This is the housing of the drone's headlight, two per drone, 3,000 a year. It keeps out 15 bar of seawater and gets rid of the heat of a 16 W LED board, which is lit only under water.

Count from the mouth. The mouth face bears on a land in the bow moulding that is open 24 mm, inside a pocket 28.2 mm wide and 3 mm deep. From behind, a clamp plate with a 23.8 mm hole pushes on the housing 13 mm from the mouth; its screws stand 18.5 mm off the axis. Inside go a glass disc 21.5 x 3, an O-ring 21.5 x 1.5 round its edge, and a ring 3.9 mm high, with an M26 x 1 thread, that holds the glass. The LED board is 18.2 mm wide and 0.8 thick, on a 0.25 mm thermal pad. The cable gland at the back has an M8 x 1 thread, 6 mm long.

Heat and pressure both ask for aluminium: 6061-T6, turned and hard anodised. The board is stuck to a solid floor 11 mm from the mouth, and the metal behind it stands in the water.

The glass rests on a ledge at 7 mm, over a 19.2 mm opening. The bore round it is 23.9 mm, so the 1.5 mm cord has 1.2 mm: 20% squeeze. The ring's thread lies outside the seal and may flood. It is wider than the O-ring's bore, so the ring drops through it, and a cone then leads it in.

The outside is 28 mm, to fit the pocket. At 13 mm it steps down to 23 mm, and this shoulder takes the clamp. Behind it a cone runs down to 12 mm round the gland's thread, which saves weight. A 7 mm bore lets the wires through. The whole is 25 mm long.

The part in FreeCAD (millimetres):

```python
"""Lamp pod."""

import FreeCAD as App
import Part
from FreeCAD import Vector

LAMP_R = 14
LAMP_SHOULDER = 13
LAMP_L = 25
LAMP_FLOOR = 11
LAMP_THREAD = 26
GLAND_THREAD = 6


def turned(profile):
    """A profile of (r, z) revolved about z."""
    points = [Vector(r, 0, z) for r, z in profile]
    face = Part.Face(Part.makePolygon(points + points[:1]))
    return Part.makeSolid(face.revolve(Vector(0, 0, 0), Vector(0, 0, 1), 360))


LAMP_SEAT = 7
LAMP_SEAL_R, LAMP_SEAL_L, LAMP_THREAD_L = 11.95, 1.9, 3.9  # the O-ring drops through the thread, and a cone leads it into its bore
LAMP_POD = [(LAMP_THREAD / 2 + 0.2, 0), (LAMP_R - 0.3, 0), (LAMP_R, 0.3), (LAMP_R, LAMP_SHOULDER), (11.5, LAMP_SHOULDER), (11.5, 16), (6, LAMP_L), (4, LAMP_L), (4, LAMP_L - GLAND_THREAD - 2),
            (3.5, LAMP_L - GLAND_THREAD - 2), (3.5, LAMP_FLOOR), (9.6, LAMP_FLOOR), (9.6, LAMP_SEAT), (LAMP_SEAL_R, LAMP_SEAT), (LAMP_SEAL_R, LAMP_SEAT - LAMP_SEAL_L),
            (LAMP_THREAD / 2 - 0.54, LAMP_THREAD_L), (LAMP_THREAD / 2, LAMP_THREAD_L), (LAMP_THREAD / 2, 0.2)]  # M26 x 1 at the mouth, M8 x 1 at the tail

result = turned(LAMP_POD)
Part.show(result)
```
